In a pre-aligner for 300 mm wafers, a lift raises the wafer by 10 mm. This part joins the block of its ball guide to the yoke above.

Datum: middle of the block's mounting face, x away from the rail, z up.
- Block: four M3 threads, 3.5 mm deep, on 20 x 20 mm.
- Yoke: flat underside at z 51, with 4.5 mm holes at x 4, y ±9.
- Switch flag: 1.2 mm sheet on the face toward the rail, with 3.2 mm holes at y ±8, z 33.2.
- With the lift down, a deck lies at z 35 to 41.35. Its opening runs from x -6 to 9 and y -19 to 19. Below the deck, the motor's bracket stands at x 10.
- Load: a hand puts 20 N on a wafer support, 188 mm beyond the lead nut. That tips the yoke with 3.8 N m.
- Cleanroom, 5 to 40 °C.
- 150 a year.

The deck's opening allows 9 mm in front of the block, and 3.8 N m has to pass through it. A plain plate, 8 x 30 x 68 mm, does this with 1 mm to spare in front and 4 mm at each side. It is milled from 6061-T6 and anodised.

The weakest section is at the upper row of block screws. Counting only the 18 mm that the counterbores leave, the stress is 3,800 / (18 x 8² / 6) = 20 MPa, far below yield.

The counterbores are 3 mm deep, so the M3 heads end flush. Standing proud, they would reach x 11 and strike the motor's bracket.

The yoke's two M4 threads sit in the top edge, 4 mm from the edge over which the yoke tips. They share 3,800 / 4 = 950 N, and are 11 mm deep. Their tap drill stops 3 mm above the two M3 threads for the flag, which go right through.

The part in FreeCAD (millimetres):

```python
"""Lift carriage. x = 0 is its face on the guide block, z = 0 the block's middle."""

import FreeCAD as App
import Part
from FreeCAD import Vector

PLATE = 6.35
PITCH = {2: 0.4, 2.5: 0.45, 3: 0.5, 4: 0.7, 5: 0.8, 8: 1.25}
CLEAR = {2: 2.4, 2.5: 2.9, 3: 3.4, 4: 4.5}
COUNTERBORE = {2: 4.5, 2.5: 5, 3: 6, 4: 8}
DECK_Z = 96
STROKE = 10
YOKE_Z = 112
CARRIAGE_X, CARRIAGE_T, CARRIAGE_W, CARRIAGE_Z, CARRIAGE_SCREW_Y = -24, 8, 30, 44, 9
BLOCK_HOLES = 20
BLOCK_Z = 61
CARRIAGE_TOP = YOKE_Z
CARRIAGE_THREAD = 11
LIFT_FLAG_Z = DECK_Z + (PLATE - STROKE) / 2
LIFT_FLAG_SCREW_Y = 8
UP = Vector(0, 0, 1)
RIGHT = Vector(1, 0, 0)
LEFT = Vector(-1, 0, 0)


def at(x, y, z, way=UP):
    """A place whose z axis points the given way."""
    return App.Placement(Vector(x, y, z), App.Rotation(UP, way))


def square(side, x=0, y=0):
    return [(x + i * side / 2, y + j * side / 2) for i in (-1, 1) for j in (-1, 1)]


def drill(shape, places, d, depth):
    hole = Part.makeCylinder(d / 2, depth, Vector(0, 0, -depth))
    return shape.cut([hole.transformed(place.toMatrix()) for place in places])


def tap(shape, places, d, depth):
    """Blind threads; the tap drill goes three pitches deeper."""
    shape = drill(shape, places, d, depth)
    return drill(shape, places, d - PITCH[d], depth + 3 * PITCH[d])


def counterbore(shape, places, d, sink, depth):
    shape = drill(shape, places, COUNTERBORE[d], sink)
    return drill(shape, places, CLEAR[d], depth)


YOKE_SCREWS = [(CARRIAGE_X + CARRIAGE_T / 2, side * CARRIAGE_SCREW_Y) for side in (-1, 1)]
CARRIAGE_THREADS = [at(CARRIAGE_T / 2, y, CARRIAGE_TOP - BLOCK_Z) for _, y in YOKE_SCREWS]

low, top = CARRIAGE_Z - BLOCK_Z, CARRIAGE_TOP - BLOCK_Z
part = Part.makeBox(CARRIAGE_T, CARRIAGE_W, top - low, Vector(0, -CARRIAGE_W / 2, low))
part = counterbore(part, [at(CARRIAGE_T, y, z, RIGHT) for y, z in square(BLOCK_HOLES)], 3, 3, CARRIAGE_T)
part = drill(part, [at(0, side * LIFT_FLAG_SCREW_Y, LIFT_FLAG_Z - BLOCK_Z, LEFT) for side in (-1, 1)], 3, CARRIAGE_T)  # M3
part = tap(part, CARRIAGE_THREADS, 4, CARRIAGE_THREAD)

result = part
Part.show(result)
```
